The rotating shell of a robot's wheel motor joins a magnet ring, two end covers and a rubber tyre, and passes 13 N m and 750 N between them. The steel magnet ring is 117.1 mm across and 30 mm long and sits midway; the covers' faces lie 37 mm apart, and their spigots, 116.97 mm at the outer end and 114.97 mm at the inner, enter 3.3 mm with an O-ring each. Six M4 screws a side, on a 125 mm circle, reach 7.8 mm in. At the outer end a 2.5 mm pin sits 5.5 mm deep at 61 mm radius, midway between two screws. The tyre goes round the outside, under covers 136 mm across. Water must stay out; 20,000 are made a year.

At 20,000 a year this is a die casting in A380, turned in the bore and tapped. The outside is a 127 mm drum with 1° of draft, leaving a plain wall of 4.4 to 5.4 mm.

The M4 threads reach 64.5 mm radius, beyond the drum's 63.5 mm, so each screw gets a lobe of 4.4 mm radius. The lobes run the full length and also key the tyre against the 13 N m.

The bore is 117 mm from the outer end and steps to 115 mm near the inner one. That step stops the magnet ring as it is shrunk in, 0.1 mm tight, and one bore serves both the ring and the outer spigot. Aluminium outgrows steel by about 0.00115 mm per kelvin here, so the grip would be gone after 87 K of warming; retaining compound backs it up. Chamfers 0.8 mm long lead the O-rings in. The screw holes are blind, so no water passes.

The model, in CadQuery:

```python
"""Hub ring."""

import math
import cadquery as cq

DRAFT = 1.5  # lean's default, not used on this part: its outside has RING_DRAFT
EDGE = 0.3
SCREWS = 6
SCREW_R = 62.5
SCREW_D = 4
DOWEL_D = 2.5
DOWEL_GRIP = 0.02
DOWEL_R = 61
DOWEL_ANGLE = 30
DOWEL_RING_DEPTH = 6.5
FILLET = 1.5
RING_HALF, RING_R, LOBE_R, RING_DRAFT = 18.5, 63.5, 4.4, 1
OUTER_BORE, INNER_BORE, RING_LEAD_IN = 117, 115, 0.8
TAP_DEPTH, DRILL_DEPTH = 9.5, 12
SHEET_T, SHEETS = 0.5, 60
STACK = SHEET_T * SHEETS
STACK_HALF = STACK / 2


def lean(depth, draft=DRAFT):
    return depth * math.tan(math.radians(draft))


def polar(r, angle):
    return r * math.cos(math.radians(angle)), r * math.sin(math.radians(angle))


def section(*corners):
    """Half a section through the axle, corners as (r, z)."""
    return cq.Workplane("XZ").polyline(corners).close()


def tapped_hole(d, pitch, tapped, drilled):
    """A blind tapped hole from z = 0 downward, with its drill's point."""
    core = (d - pitch) / 2
    return section((0, 0), (d / 2 + EDGE, 0), (d / 2, -EDGE), (d / 2, -tapped), (core, -tapped), (core, -drilled), (0, -drilled - lean(core, 20))).revolve(360, (0, 0, 0), (0, 1, 0))


def dowel_hole(d, depth):
    """A blind hole from z = 0 downward, with its drill's point."""
    return section((0, 0), (d / 2 + EDGE, 0), (d / 2, -EDGE), (d / 2, -depth), (0, -depth - lean(d / 2, 20))).revolve(360, (0, 0, 0), (0, 1, 0))


def ring_outside():
    """The tyre's seat: a drum with a lobe at each screw, which also keys the tyre."""
    step = 360 / SCREWS
    # centre of the fillet beside the lobe on +x
    r, lobe_r = RING_R + FILLET, LOBE_R + FILLET
    drum_angle = math.degrees(math.acos((r**2 + SCREW_R**2 - lobe_r**2) / (2 * r * SCREW_R)))
    x, y = polar(r, drum_angle)
    # where that fillet meets the lobe
    x, y = SCREW_R + (x - SCREW_R) * LOBE_R / lobe_r, y * LOBE_R / lobe_r
    meet_r, meet_angle = math.hypot(x, y), math.degrees(math.atan2(y, x))

    plan = cq.Workplane("XY", origin=(0, 0, -RING_HALF)).moveTo(*polar(RING_R, drum_angle - step))
    for i in range(SCREWS):
        angle = i * step
        plan = (
            plan.threePointArc(polar(RING_R, angle - step / 2), polar(RING_R, angle - drum_angle))
            .tangentArcPoint(polar(meet_r, angle - meet_angle), relative=False)
            .threePointArc(polar(SCREW_R + LOBE_R, angle), polar(meet_r, angle + meet_angle))
            .tangentArcPoint(polar(RING_R, angle + drum_angle), relative=False)
        )
    # turned over, so that the wide end is on top
    return plan.close().extrude(2 * RING_HALF, taper=RING_DRAFT).rotate((0, 0, 0), (1, 0, 0), 180)


outer, inner = OUTER_BORE / 2, INNER_BORE / 2
bore = section((0, RING_HALF), (outer + EDGE, RING_HALF), (outer, RING_HALF - RING_LEAD_IN), (outer, -STACK_HALF), (inner, -STACK_HALF),
               (inner, RING_LEAD_IN - RING_HALF), (inner + EDGE, -RING_HALF), (0, -RING_HALF)).revolve(360, (0, 0, 0), (0, 1, 0))

screw_hole = tapped_hole(SCREW_D, 0.7, TAP_DEPTH, DRILL_DEPTH).val()
screw_holes = (
    cq.Workplane("XY", origin=(0, 0, RING_HALF))
    .polarArray(SCREW_R, 0, 360, SCREWS)
    .eachpoint(lambda loc: screw_hole.moved(loc), True)
)
dowel = dowel_hole(DOWEL_D - DOWEL_GRIP, DOWEL_RING_DEPTH).translate((*polar(DOWEL_R, DOWEL_ANGLE), RING_HALF))

result = (
    ring_outside()
    .cut(bore)
    .cut(screw_holes)
    .cut(screw_holes.rotate((0, 0, 0), (1, 0, 0), 180))
    .cut(dowel)
)
```
